Back shell of a hand-held controller for air-driven training gloves; 30,000 a year, indoors. Datum: middle of its back, x right, y up, z forwards.

- Front frame: joins at z 38, outline 70 x 110, corners 13.5. Its posts start at z 29.8, at (±25, ±45), for 2.2 x 9.5 screws from behind.
- Pump, shaking: 54 long, top at y 15, axis x -18.2, z 17; its motor wears foam 27.4 across, y -37 to -11.
- Cell: 18.6 x 68, axis x 23, z 12.4, from y -40 up.
- Valves on 1.2 tape: 15 x 18 at (4.5, -38.5) and (4.5, 32); 8 x 16 at (-10.5, 42.5).
- Air socket: x 6.4, z 23; plate 17 x 22.2 x 1.5, outer face y 50.35.
- Circuit board, on the front frame: back at z 34.4, 0.3 over the air socket's plate, which it keeps down.
- Plugs from the top: hose, 8.6 round with lugs 12.4 x 3.5, at the socket; jack, 6 round, x -15, z 31.9; USB, 12 x 6, x 15.5, z 32.75.
- Buzzer at (17, 34.5).

The pump breathes 2.5 l/min of room air.

One moulding should seat everything, so that assembly is mostly laying in. I use ABS with a 2.2 mm wall and 0.7° of draft from the seam. A tongue, 1 mm thick and 1.5 mm high, locates the frame.

Ribs with round saddles carry the pump's foam at y -34 and -16, and the cell at y -33 and 20. Stops stand 0.8 mm off each end of the pump, so its body touches the shell only through foam. Low pockets, to z 5.5, locate the valves. The socket's plate drops between two cheeks that hook behind it.

The screws are only 9.5 mm long, so their heads sit at the bottom of wells 28 mm deep.

Thirty-two holes of 1.3 mm in one side give 42 mm², and the pump's air passes at about 1 m/s. They need one slide and the top openings another. Seven 1.5 mm holes in the back let the buzzer out.

With 1.2 mm walls all round, the pocket of the 8 x 16 valve would leave two slits about 3 mm deep, 0.4 mm wide to the top wall and 0.5 mm to the next pocket, and the mould's steel in them would be too thin to last. So this pocket has no end wall at the top, and its side walls run into the shell's top wall; the tape and the pocket's other end still place the valve. The two pocket walls that face each other are only 0.9 mm thick, which leaves 1.1 mm of steel between them.

The part in CadQuery (millimetres):

```python
"""Tub."""

import math
import cadquery as cq

SCREW_HOLE = 2.6
CASE_W = 70
CASE_H = 110
CASE_R = 13.5
SEAM = 38
WALL, CASE_DRAFT, BACK_R, TONGUE = 2.2, 0.7, 3.5, (1, 1.5)
FRONT_T = 1.8
VENT_D, VENT_AT, VENT_PITCH, VENT_COUNT = 1.3, (13.5, 13), (2.6, 3.8), (8, 4)
CASE_SCREWS = [(x, y) for x in (-25, 25) for y in (-45, 45)]
WELL_D = 4.8
WELL_DEPTH = 28
BOARD_T = 1.6
BOARD_TOP = 36
BOARD_Z = BOARD_TOP - BOARD_T
USB_X, USB, JACK_X, JACK = 15.5, (8.9, 7.3, 3.3), -15, (6.4, 14.5, 5)  # USB type C receptacle; 3.5 mm jack
BUZZER_AT, SOUND_HOLE_D, SOUND_RINGS = (17, 34.5), 1.5, ((0, 1), (2.7, 6))  # radius and count of the holes behind the buzzer
AIR_Z = 23  # of the air socket
PUMP_AT = (-18.2, 15, 17)
PUMP_HEAD = 23
MOTOR_D = 24.4
MOTOR_L = 31
FOAM_T = 1.5
PUMP_PLAY = 0.8
CRADLES_Y, RIB_T = (-34, -16), 1.2
CELL_AT = (23, -40, 12.4)
CELL_D = 18.6
CELL_L = 68
CELL_RIBS_Y = (-33, 20)
SOLENOID = (12, 15, 18)
SOLENOID_HEAD = 7
VENT_SOLENOID = (10, 8, 16)
POCKET_TOP = 5.5
POCKET_FITS = {"valve A": (0, 0, 0), "valve B": (0.3, 0, 0), "vent valve": (-0.3, 1.8, 2.2)}  # what a wall gives up toward the next pocket (+ on the left, - on the right); how far the pocket's outside and its room run on into the top wall
SOLENOIDS = {"valve A": (4.5, -26, 1, SOLENOID), "valve B": (4.5, 19.5, -1, SOLENOID), "vent valve": (-10.5, 34.5, -1, VENT_SOLENOID)}  # x, y, the way it faces, its frame
PORT_X = 6.4
PORT_D = 10.6
PORT_WALL = 1.5
PORT_PLATE = (17, 2 * (BOARD_Z - 0.3 - AIR_Z))  # the air socket is trapped by this plate, between the tub's ribs and the board
LUGS, LUG_ROOM = (3.5, 1.6, 12.4), (13.2, 2)  # bayonet: width, thickness and span of the plug's lugs; diameter and depth of the room in which they turn
KEYHOLE_D = 9.2  # the O-ring, 8.6 across, passes the keyhole untouched
PLUG_NECK = LUG_ROOM[1] + WALL + 0.6
PORT = (PORT_X, CASE_H / 2 + 0.15 - PLUG_NECK, AIR_Z)  # the mouth of the air socket
PUMP_SLEEVE = (MOTOR_D + 2 * FOAM_T, MOTOR_D - 1, 26)  # squeezed by a quarter


def rounded(w, h, r):
    return cq.Sketch().rect(w, h).vertices().fillet(r)


def slab(w, h, r, z0, z1, draft, edge_r=0, at=(0, 0)):
    """A rounded block, w x h at z0, that narrows toward z1, where its edge is rounded."""
    plane = cq.Plane((*at, z0), (1, 0, 0), (0, 0, 1 if z1 > z0 else -1))
    block = cq.Workplane(plane).placeSketch(rounded(w, h, r)).extrude(abs(z1 - z0), taper=draft)
    if edge_r:
        block = block.faces(">Z" if z1 > z0 else "<Z").edges().fillet(edge_r)
    return block


def post(at, z0, z1, d, draft=0.5):
    """A round along Z, d across at z0, that narrows toward z1 (or widens, with a negative draft)."""
    return cq.Workplane("XY", origin=(*at, z0)).circle(d / 2).extrude(z1 - z0, taper=draft)


def solenoid_seat(name):
    """The middle of its frame, on the tub's floor."""
    x, y, facing, size = SOLENOIDS[name]
    return x, y - facing * (size[2] + SOLENOID_HEAD * (size == SOLENOID)) / 2


def case_form(inset, z0, z1, edge_r=0):
    return slab(CASE_W - 2 * inset, CASE_H - 2 * inset, CASE_R - inset, z0, z1, CASE_DRAFT, edge_r)


def rib(x0, x1, y0, y1, top):
    """A rib that stands on the tub's floor."""
    return slab(x1 - x0, y1 - y0, 0.4, WALL - 0.5, top, 0.5, at=((x0 + x1) / 2, (y0 + y1) / 2))


def lying(x, z, d, y0, y1):
    """A plain round along Y."""
    return cq.Workplane("XZ", origin=(x, y1, z)).circle(d / 2).extrude(y1 - y0)


def vent_pins():
    return (
        cq.Workplane("YZ", origin=(-CASE_W / 2 - 1, *VENT_AT))
        .rarray(*VENT_PITCH, *VENT_COUNT)
        .circle(VENT_D / 2)
        .extrude(WALL + 2)
    )


def port_pins():
    """The openings in the top: the hose plug's keyhole with its lead-in, and those for the jack and the USB plug."""
    y, depth = CASE_H / 2 + 1, WALL + 2
    keyhole = cq.Workplane("XZ", origin=(PORT_X, y, AIR_Z))
    lugs = keyhole.placeSketch(rounded(LUGS[2] + 0.8, LUGS[0] + 0.6, 0.4)).extrude(depth)
    lead_in_r = KEYHOLE_D / 2 + 1.2
    lead_in = cq.Solid.makeCone(
        lead_in_r,
        lead_in_r - 2.5 * math.tan(math.radians(30)),
        2.5,
        cq.Vector(PORT_X, y, AIR_Z),
        cq.Vector(0, -1, 0),
    )
    jack = cq.Workplane("XZ", origin=(JACK_X, y, BOARD_Z - JACK[2] / 2)).circle(JACK[0] / 2).extrude(depth)
    usb = cq.Workplane("XZ", origin=(USB_X, y, BOARD_Z - USB[2] / 2)).slot2D(12.6, 6.8).extrude(depth)
    return (
        lying(PORT_X, AIR_Z, KEYHOLE_D, y - depth, y)
        .union(lugs)
        .union(cq.Workplane(obj=lead_in))
        .union(jack)
        .union(usb)
    )


def cradles():
    """Saddles and end stops for pump and cell; two cheeks part the cell from the valves."""
    t, wall, cell_side, (x, y, z) = RIB_T / 2 + 0.15, CASE_W / 2 - WALL + 0.3, CELL_AT[0] - CELL_D / 2 + 0.05, PUMP_AT
    head, tail = y + PUMP_PLAY, y - PUMP_HEAD - MOTOR_L - PUMP_PLAY
    ribs = cq.Workplane()
    for at in CRADLES_Y:
        ribs = ribs.union(rib(-wall, x + PUMP_SLEEVE[0] / 2 + 1, at - t, at + t, z - 4))
    for at in CELL_RIBS_Y:
        ribs = ribs.union(rib(cell_side - 1, wall, at - t, at + t, CELL_AT[2] - 3.5))
    ribs = (
        ribs.cut(lying(x, z, PUMP_SLEEVE[0], -CASE_H, CASE_H))
        .cut(lying(CELL_AT[0], CELL_AT[2], CELL_D, -CASE_H, CASE_H))
        .union(rib(x - 4, x + 4, head, head + 2 * t, z - 7))
        .union(rib(x + 4, x + 10, tail - 2 * t, tail, z - 3))
        .union(rib(CELL_AT[0] - 3, wall, CELL_AT[1] + CELL_L + 0.3, CELL_AT[1] + CELL_L + 0.3 + 2 * t, CELL_AT[2]))
    )
    for at in CELL_RIBS_Y:
        ribs = ribs.union(rib(cell_side - 2 * t, cell_side, at - 2, at + 2, CELL_AT[2] + 5))
    return ribs


def valve_pockets():
    """The vent valve's pocket ends at the tub's top wall, and stands clear of valve B's, so that no slit is too thin for the mould's steel."""
    pockets = cq.Workplane()
    for name, (*_, (_, width, length)) in SOLENOIDS.items():
        (x, y), (thinned, run, room) = solenoid_seat(name), POCKET_FITS[name]
        pockets = pockets.union(
            slab(width + 2 * RIB_T + 0.6 - abs(thinned), length + 2 * RIB_T + 0.6 + run, RIB_T, WALL - 0.5, POCKET_TOP, 0.5, at=(x + thinned / 2, y + run / 2))
        ).cut(
            slab(width + 0.6, length + 0.6 + room, 0.4, POCKET_TOP, WALL - 0.5, 0.5, at=(x, y + room / 2))
        )
    return pockets


def port_pocket():
    """The air socket's plate stands on a ledge, between two cheeks that hook behind it."""
    (x, y, z), (w, h), t = PORT, PORT_PLATE, RIB_T + 0.5
    back, wall = y - PORT_WALL - 0.1, CASE_H / 2 - WALL + 0.3
    ribs = rib(x - t / 2, x + t / 2, back - t, wall, z - h / 2)
    for side in (-1, 1):
        hook, inner, outer = (x + side * reach for reach in (PORT_D / 2 + 0.3, w / 2 + 0.1, w / 2 + 0.1 + t))
        ribs = ribs.union(rib(*sorted((inner, outer)), back - t, wall, z + 3))
        ribs = ribs.union(rib(*sorted((hook, outer)), back - t, back, z + 3))
    return ribs


def tub_room():
    return case_form(WALL, SEAM + TONGUE[1] + 1, WALL, BACK_R - WALL)


def make_tub():
    tub = (
        case_form(0, SEAM, 0, BACK_R)
        .union(case_form(WALL - TONGUE[0], SEAM, SEAM + TONGUE[1]))
        .cut(tub_room())
    )
    for at in CASE_SCREWS:
        tub = tub.union(post(at, 1, WELL_DEPTH + FRONT_T, WELL_D + 3.4))
    tub = tub.union(cradles()).union(valve_pockets()).union(port_pocket())
    for at in CASE_SCREWS:
        tub = tub.cut(post(at, -1, WELL_DEPTH, WELL_D + 0.55)).cut(post(at, 0, SEAM, SCREW_HOLE, 0))
    tub = tub.cut(vent_pins()).cut(port_pins())
    for radius, count in SOUND_RINGS:
        tub = tub.cut(
            cq.Workplane("XY", origin=(*BUZZER_AT, 0))
            .polarArray(radius, 0, 360, count)
            .circle(SOUND_HOLE_D / 2)
            .extrude(WALL)
        )
    return tub


result = make_tub()
```
